Upper shell of a child's wired hand control, 100,000 a year. It holds two AA cells (up to 14.5 × 50.5 mm) and a two-button switch.

Datum: centre of the outline, at the control's underside; y toward the buttons, z up.

- Two bottom covers meet it at z 5. One has 2.3 × 6 mm tapping screws at x ±12.4, y 27.6. The other has a 6.2 mm wide catch that hooks over a ledge at z 9.2 in the −y end and is pressed from outside. In the four corners the covers' 1 mm lips reach up inside the shell to z 6.6 and locate it, with 0.15 mm of play to its walls.
- Cell axes: x ±7.25, z 8.8.
- Cell contacts clip over 1.2 mm walls with tips at z 2.3 and cell-side faces at y −34.6 and 19.2.
- Buttons: 5.9 mm, at x ±7.25, y 31.8; their 7.6 mm flanges stop at z 14.6.
- Switch strips screw on from below at (±2.8, 22.9, 13.3), (0, 29.2, 9.3), (0, 35, 10.6).
- A 2 × 1 mm lead leaves at the +y end.
- Limit: 90 × 40 × 30 mm overall.

The cells set the width. Side by side they need 29.0 mm; an outline of 32.5 mm with 1.4 mm walls and 2° of draft leaves 29.4 mm at their axes. The length is 78 mm. The deck is 17.6 mm high over the cells and rises to 20.5 mm at the buttons.

ABS is stiff, takes knocks and holds tapping screws. The shell is moulded and parted at z 5, and almost everything inside draws toward that seam: two ribs for the contacts, bosses for the screws and round guides for the buttons. The ribs widen to the side walls higher up, and the cover's bosses join the walls, which stiffens both.

Only the catch's window needs a slide, at the −y end. Its sill is the ledge. A gap in the sill lets the catch's nose out to the finger, and a raised, arched pad thickens the wall round it. A notch at the seam lets the lead be laid in before the cover closes.

The part in FreeCAD (millimetres):

```python
"""Box case."""

import math
import FreeCAD as App
import Part
from FreeCAD import Vector

PILOT = 1.92  # of a 2.3 tapping screw
LEAD_IN = 0.3
DRAFT = 1
RIB_DRAFT = 0.5
BOX_W, BOX_L, BOX_R, BOX_EDGE, BOX_WALL = 32.5, 78, 5, 2.5, 1.4
BOX_SEAM, BOX_DECK, BOX_HEAD = 5, 17.6, 20.5
BOX_RAMP, CASE_DRAFT = (18.5, 22), 2
BOX_PLAY = 0.15
COVER_SCREW_X = 12.4
COVER_SCREW_Y = 27.6
CATCH_W = 4.8
CATCH_SLIT = 1
CATCH_Z = 9.4
CATCH_TOP = 11.2
CATCH_PLAY = 0.25
NOSE_W = 3.4
CATCH_PAD_W, CATCH_PAD_T, CATCH_PAD_TOP, CATCH_RELIEF = 8, 0.4, 15.4, 0.5
LEAD_NOTCH = (2.6, 1.4)
BUTTON_X = 7.25
BUTTON_Y = 31.8
BUTTON_HOLE, GUIDE_D, GUIDE_Z = 6.2, 8.3, 14.6
CELL_L = 50.3
BAY_Y = -7.7
RIB_T, RIB_W, RIB_TIP, RIB_WING = 1.2, 24, 2.3, 7.2
CONTACT_T = 0.2
PIP_H = 0.4
SPRING_FITTED = 2.7
LEAF_T = 0.3
LEAF_DROP = 3.1
LEAF_Z = 10.2
LEAF_SCREW_X = 2.8
LEAF_SCREW_Y = 22.9
BAR_T = 0.4
BAR_SCREW_Y = 35
PLUS_T, PLUS_GAP, PLUS_SCREW_Y, PLUS_KEY = 0.15, 0.6, 29.2, 0.9
PLUS_BACK = 3.6
BOSS_D, BOSS_HOLE_TOP, WEB_T, WEB_Z = 4.6, 19.5, 1.2, 13.5
BAY_HALF = (CELL_L + SPRING_FITTED + PIP_H) / 2
RIB_FACES = (BAY_Y - BAY_HALF - CONTACT_T, BAY_Y + BAY_HALF + CONTACT_T)
TAB_Z = LEAF_Z + LEAF_DROP
PLUS_Z = LEAF_Z - LEAF_T - PLUS_GAP - PLUS_T
Z_AXIS = Vector(0, 0, 1)


def tand(angle):
    return math.tan(math.radians(angle))


def drafted_box(x0, x1, y0, y1, z, height, taper):
    """A block of that footprint at z, its four sides leaning inward by the taper."""
    d = height * tand(taper)
    wedge = Part.makeWedge(x0, z, -y1, -y1 + d, x0 + d, x1, z + height, -y0, -y0 - d, x1 - d)
    return wedge.rotated(Vector(0, 0, 0), Vector(1, 0, 0), 90)


def drafted_web(start, end, width, height, taper):
    """A web from start to end, with drafted sides and upright ends."""
    run = end - start
    side = Vector(-run.y, run.x, 0)
    side.normalize()
    low = side * (width / 2)
    high = side * (width / 2 - height * tand(taper))
    top = start + Vector(0, 0, height)
    profile = Part.makePolygon([start - low, start + low, top + high, top - high, start - low])
    return Part.Face(profile).extrude(run)


def drafted_sector(radius, height, taper, angle, turn, place):
    """A sector of a drafted post, turned about its axis."""
    sector = Part.makeCone(radius, radius - height * tand(taper), height, Vector(0, 0, 0), Z_AXIS, angle)
    return sector.rotated(Vector(0, 0, 0), Z_AXIS, turn).translated(place)


def drafted_tongue(start, end, width, height, taper):
    """A drafted web with a round end at its start."""
    run = end - start
    turn = math.degrees(math.atan2(run.y, run.x)) + 90
    nose = drafted_sector(width / 2, height, taper, 180, turn, start)
    return nose.fuse(drafted_web(start, end, width, height, taper)).removeSplitter()


def case_body(inset):
    """The case from the seam up, inset from its outside."""
    lean = inset * math.tan(math.atan2(BOX_HEAD - BOX_DECK, BOX_RAMP[1] - BOX_RAMP[0]) / 2)
    x, y = BOX_W / 2 - BOX_R, BOX_L / 2 - BOX_R  # centres of the corners
    along = drafted_web(Vector(0, -y, BOX_SEAM), Vector(0, y, BOX_SEAM), BOX_W - 2 * inset, BOX_HEAD, CASE_DRAFT)
    across = drafted_web(Vector(-x, 0, BOX_SEAM), Vector(x, 0, BOX_SEAM), BOX_L - 2 * inset, BOX_HEAD, CASE_DRAFT)
    corners = [drafted_sector(BOX_R - inset, BOX_HEAD, CASE_DRAFT, 90, turn, Vector(sx * x, sy * y, BOX_SEAM))
               for sx, sy, turn in ((1, 1, 0), (-1, 1, 90), (-1, -1, 180), (1, -1, 270))]
    body = along.multiFuse([across] + corners).removeSplitter()

    foot = (BOX_RAMP[0] + lean, BOX_DECK - inset)
    brow = (BOX_RAMP[1] + lean, BOX_HEAD - inset)
    outline = [(-BOX_L, 0), (BOX_L, 0), (BOX_L, BOX_HEAD - inset), brow, foot, (-BOX_L, BOX_DECK - inset), (-BOX_L, 0)]
    side = Part.Face(Part.makePolygon([Vector(-BOX_W, u, v) for u, v in outline])).extrude(Vector(2 * BOX_W, 0, 0))
    for (u, v), radius in ((foot, BOX_EDGE + inset), (brow, BOX_EDGE + 1 - inset)):
        ramp = [e for e in side.Edges if (e.CenterOfMass - Vector(0, u, v)).Length < 0.001]
        side = side.makeFillet(radius, ramp)
    body = body.common(side)

    # all round the top, but not the edges that cross it at the ramp
    rim = [e for e in body.Edges if e.BoundBox.ZMin > BOX_SEAM + 1
           and (abs(e.CenterOfMass.x) > 1 or abs(e.CenterOfMass.y) > BOX_L / 3)]
    return body.makeFillet(BOX_EDGE - inset, rim)


def end_wall(z, inset):
    """Where the tail wall lies at that height, inset from its outside."""
    return -BOX_L / 2 + inset + (z - BOX_SEAM) * tand(CASE_DRAFT)


def catch_window():
    """Its sill holds the two barbs."""
    width = CATCH_W + 2 * CATCH_SLIT
    return Part.makeBox(width, BOX_R, CATCH_TOP - CATCH_Z + 2 * CATCH_PLAY,
                        Vector(-width / 2, end_wall(CATCH_TOP, BOX_WALL + BOX_PLAY) - BOX_R, CATCH_Z - CATCH_PLAY))


def catch_way():
    """A recess behind the pad for the catch's head, and a gap in the sill that lets the nose out"""
    height = CATCH_Z - CATCH_PLAY - BOX_SEAM
    y = end_wall(BOX_SEAM, BOX_WALL - CATCH_RELIEF)
    head = CATCH_W / 2 + CATCH_SLIT + BOX_PLAY
    nose = NOSE_W / 2 + 2 * BOX_PLAY
    recess = drafted_box(-head, head, y, y + BOX_WALL, BOX_SEAM, height, CASE_DRAFT)
    gap = drafted_web(Vector(0, y, BOX_SEAM), Vector(0, y - BOX_WALL - CATCH_PAD_T, BOX_SEAM),
                      2 * nose, height, CASE_DRAFT)
    # where the gap meets the recess, the draft rounds the corners of the sill
    throat = Part.makeBox(2 * nose, BOX_WALL / 2, height, Vector(-nose, y, BOX_SEAM))
    for x, turn in ((-nose, 0), (nose, 90)):
        throat = throat.cut(drafted_sector(0, height, -CASE_DRAFT, 90, turn, Vector(x, y, BOX_SEAM)))
    return recess.multiFuse([gap, throat]).removeSplitter()


def case_fittings():
    """Ribs, bosses and button guides, all drawn toward the seam"""
    key_y = PLUS_SCREW_Y - PLUS_BACK + PLUS_KEY - 0.2
    rib_y = RIB_FACES[1] + RIB_T / 2
    parts = []
    # higher up, the ribs reach the side walls; here they clear the lid
    wing = RIB_W / 2 - RIB_WING * tand(DRAFT)
    wings = [drafted_box(x0, x1, -BOX_L, BOX_L, 0, RIB_WING, DRAFT) for x0, x1 in ((-BOX_W, -wing), (wing, BOX_W))]
    for y in (RIB_FACES[0] - RIB_T, RIB_FACES[1]):
        rib = drafted_box(-BOX_W / 2, BOX_W / 2, y, y + RIB_T, RIB_TIP, BOX_HEAD, -RIB_DRAFT)
        tip = [e for e in rib.Edges if e.BoundBox.ZMax < RIB_TIP + 0.01 and e.BoundBox.XLength > RIB_T]
        rib = rib.makeChamfer(LEAD_IN, tip)
        for cutter in wings:
            rib = rib.cut(cutter)
        parts.append(rib)
    for x, y, z, _ in switch_screws():
        height = BOX_HEAD - z
        if y == LEAF_SCREW_Y:  # joined to the rib
            parts.append(drafted_tongue(Vector(x, y, z), Vector(x, rib_y, z), BOSS_D, height, -DRAFT))
        else:
            parts.append(Part.makeCone(BOSS_D / 2, BOSS_D / 2 + height * tand(DRAFT), height, Vector(x, y, z)))
    for x, y in cover_screws():  # joined to the side wall, and higher up to the button's guide
        parts.append(drafted_tongue(Vector(x, y, BOX_SEAM), Vector(2 * x, y, BOX_SEAM), BOSS_D, BOX_HEAD, -RIB_DRAFT))
        parts.append(drafted_web(Vector(x, y, GUIDE_Z + 1), Vector(x * BUTTON_X / COVER_SCREW_X, BUTTON_Y, GUIDE_Z + 1),
                                 BOSS_D - BOX_WALL, BOX_HEAD, -RIB_DRAFT))
    for z, to in ((PLUS_Z - 1, key_y), (WEB_Z, BAR_SCREW_Y)):  # a web ties the bosses, parts the leaves and keys the plus spring
        parts.append(drafted_box(-WEB_T / 2, WEB_T / 2, rib_y, to, z, BOX_HEAD - z, -RIB_DRAFT))
    for s in (-1, 1):
        height = BOX_HEAD - GUIDE_Z
        parts.append(Part.makeCone(GUIDE_D / 2, GUIDE_D / 2 + height * tand(RIB_DRAFT), height,
                                   Vector(s * BUTTON_X, BUTTON_Y, GUIDE_Z)))
    return parts[0].multiFuse(parts[1:]).removeSplitter()


def switch_screws():
    """The face of each boss, and the thickness of what is screwed to it."""
    return [(LEAF_SCREW_X, LEAF_SCREW_Y, TAB_Z, LEAF_T), (-LEAF_SCREW_X, LEAF_SCREW_Y, TAB_Z, LEAF_T),
            (0, BAR_SCREW_Y, LEAF_Z + BAR_T, BAR_T), (0, PLUS_SCREW_Y, PLUS_Z + PLUS_T, PLUS_T)]


def cover_screws():
    return [(s * COVER_SCREW_X, COVER_SCREW_Y) for s in (-1, 1)]


under = Part.makeBox(BOX_W, BOX_L, BOX_SEAM, Vector(-BOX_W / 2, -BOX_L / 2, 0))
fittings = case_fittings().common(case_body(BOX_WALL / 2).fuse(under)).removeSplitter()

# pad: arched, round the catch
pad_r = CATCH_PAD_W / 2
pad_y = -BOX_L / 2 - CATCH_PAD_T
pad = drafted_box(-pad_r, pad_r, pad_y, pad_y + BOX_WALL + CATCH_PAD_T, BOX_SEAM, BOX_DECK - BOX_SEAM, CASE_DRAFT)
spring_z = CATCH_PAD_TOP - pad_r
arc = Part.Arc(Vector(-pad_r, 0, spring_z), Vector(0, 0, CATCH_PAD_TOP), Vector(pad_r, 0, spring_z)).toShape()
legs = Part.makePolygon([Vector(pad_r, 0, spring_z), Vector(pad_r, 0, 0), Vector(-pad_r, 0, 0), Vector(-pad_r, 0, spring_z)])
arch = Part.Face(Part.Wire([arc] + legs.Edges)).extrude(Vector(0, -BOX_L, 0))
pad = pad.common(arch)

case = case_body(0).fuse(pad).removeSplitter()
case = case.cut(case_body(BOX_WALL))
case = case.fuse(fittings).removeSplitter()
for s in (-1, 1):
    case = case.cut(Part.makeCone(BUTTON_HOLE / 2, BUTTON_HOLE / 2 - BOX_HEAD * tand(RIB_DRAFT), BOX_HEAD,
                                  Vector(s * BUTTON_X, BUTTON_Y, GUIDE_Z)))
for x, y, z in [boss[:3] for boss in switch_screws()] + [(x, y, BOX_SEAM) for x, y in cover_screws()]:
    depth = BOSS_HOLE_TOP - z - (z == BOX_SEAM) * BOX_WALL
    case = case.cut(Part.makeCone(PILOT / 2, PILOT / 2 - depth * tand(DRAFT), depth, Vector(x, y, z)))
    case = case.cut(Part.makeCone(PILOT / 2 + LEAD_IN, PILOT / 2 - LEAD_IN, 2 * LEAD_IN, Vector(x, y, z)))
case = case.cut(catch_window())
case = case.cut(catch_way())
case = case.cut(Part.makeBox(LEAD_NOTCH[0], 2.6 * BOX_WALL, LEAD_NOTCH[1],
                             Vector(-LEAD_NOTCH[0] / 2, BOX_L / 2 - 1.3 * BOX_WALL, BOX_SEAM)))

result = case.removeSplitter()
Part.show(result)
```
